Bottom of a small work table that juts out from a robot's rack. 50 a year.

- Datum: the centre line, and the front face of the bracket that carries the table. The bracket is an upright channel, 128 wide outside, closed at the front, with its sides running rearward. It is welded underneath.
- A thin skirt surrounds the table: inside it is 484.2 wide and reaches 196 forward, with front corners of 125 radius. It is welded on.
- An upright back sheet is welded on top, 3 to 5 forward of the datum.
- Behind that sheet, two legs of a screen frame stand on the floor at 63 either side, from 0 to 30 rearward.
- The rack's uprights begin 40 rearward.
- A camera bracket hangs below: M4 at 54 either side, 97 forward.
- Load: 150 N anywhere on the table.

The worst load is 150 N at the front edge, 198 mm ahead of the bracket. Counting only the strip as wide as the bracket, a 4.76 mm plate has a modulus of 128 x 4.76²/6 = 483 mm³ and sees 61 MPa. That is acceptable beside welds in 5052, and the skirt and back sheet, once welded on, stiffen it further.

The plate is cut flat. Its outline follows the inside of the skirt, 484.2 wide with 125.1 mm front corners, so the skirt wraps round it and finds its shape without a fixture. At the rear it runs on 32 mm past the datum. That ledge takes the screen frame's legs and gives the bracket's sides a length to be welded along, and it ends 8 mm short of the uprights.

The thickness also holds the camera's two M4 threads directly; they are masked when the welded table is coated.

CAD program (OpenSCAD, mm):

```openscad
// Table floor, drawn about the robot's own origin: the bracket's front face is y = -500, the front is toward -y, and the underside is z = 865.

$fn = 360;

T_SKIN = 1.9;
T_PLATE = 4.76;
SIDES = [-1, 1];
TABLE_W = 488;
TABLE_FRONT = -698;
TABLE_R = 127;
TABLE_LEDGE = -468;
TABLE_Z0 = 865;
CAMERA_Y = -580;
CAMERA_FOOT = [124, 26];

eps = 0.1;

CAMERA_FEET = [for (s = SIDES) [s * (CAMERA_FOOT[0] / 2 - 8), CAMERA_Y - CAMERA_FOOT[1] + 9]];

module rounds(spots, d) {
    for (spot = spots)
        translate(spot) circle(d = d);
}

// The front half of a disc, toward -y.
module front_half(r) {
    intersection() {
        circle(r = r);
        translate([-r - eps, -r - eps]) square([2 * (r + eps), r + eps]);
    }
}

// The table's outline, drawn in by inset, as far back as given.
module table_plan(inset, back, r_back) {
    hull()
        for (s = SIDES) {
            translate([s * (TABLE_W / 2 - TABLE_R), TABLE_FRONT + TABLE_R])
                front_half(TABLE_R - inset);
            translate([s * (TABLE_W / 2 - inset - r_back), back - r_back])
                circle(r = r_back);
        }
}

module table_floor() {
    translate([0, 0, TABLE_Z0])
        difference() {
            linear_extrude(T_PLATE)
                table_plan(T_SKIN, TABLE_LEDGE, 4);
            translate([0, 0, -eps])
                linear_extrude(T_PLATE + 2 * eps)
                    rounds(CAMERA_FEET, 4);
        }
}

table_floor();
```
